A laser robot stands on a square steel plinth that is anchored to a concrete floor. At each corner something must carry the anchor's clamping force straight to the floor, under the plinth's deck.

- The deck is a 30 mm mild steel plate whose underside lies 65 mm above the floor.
- A 40 mm round well goes through the deck over each anchor. Washer (30 mm across) and nut are tightened through it.
- The anchor is an M16 stud, upright on the well's axis.
- The plinth's side walls are 52 mm from that axis.
- Clamping force 25 kN. In use the robot can lift one corner with 2.5 kN and push it sideways with 2 kN.
- The underside may get damp.
- 800 a year.

The nut should clamp a solid column; if it pulled on the deck, the plate would bend. So I fill the 65 mm between floor and deck with a thick round piece and let the washer sit on its top, inside the well.

It is 60 mm across, which leaves a 10 mm ring under the deck round the 40 mm well, and 22 mm to the side wall. The hole is 18 mm, clearance for the M16 stud. The section is π/4 × (60² − 18²) = 2,570 mm², so 25 kN presses it with about 10 N/mm².

At that stress plain S235 is ample, and it welds readily to the deck. The gap at the side wall is 65 mm deep and too narrow to tilt a torch in. With the walls in place, only the half of the foot that faces the plinth's middle could be welded, 94 mm. The lift of 2.5 kN would act 19 mm from that weld's centre and put about 40 N/mm² on the 3.5 mm throat of a fillet with 5 mm legs. It would bear that once, but the robot lifts the corner again and again, and for 2 million lifts a fillet's throat bears only about 36 N/mm². So the foot must be welded to the deck before the side walls are, with a fillet all round, 188 mm long. Its legs are 7 mm, as a smaller weld cools too fast on a 30 mm plate and may crack. This weld alone ties the deck to the clamped foot. The lift puts about 3 N/mm² on its 5 mm throat, and the push of 2 kN adds 2 N/mm² of shear. It also shuts the joint against the damp. Where the foot then keeps the torch from the side walls' seam, sealant closes that before painting. The shape needs only a saw and a drill: bar cut to length, one hole. It is painted together with the plinth.

The model, in FreeCAD:

```python
"""Plinth foot."""

import FreeCAD as App
import Part
from FreeCAD import Vector

CLEAR = {3: 3.4, 4: 4.5, 5: 5.5, 6: 6.6, 8: 9, 10: 11, 12: 13.5, 16: 18}
PLINTH_HEIGHT = 95
DECK_THICK = 30
PLINTH_FOOT = 60

height = PLINTH_HEIGHT - DECK_THICK

foot = Part.makeCylinder(PLINTH_FOOT / 2, height)
bore = Part.makeCylinder(CLEAR[16] / 2, height + 2, Vector(0, 0, -1))

result = foot.cut(bore)
Part.show(result)
```
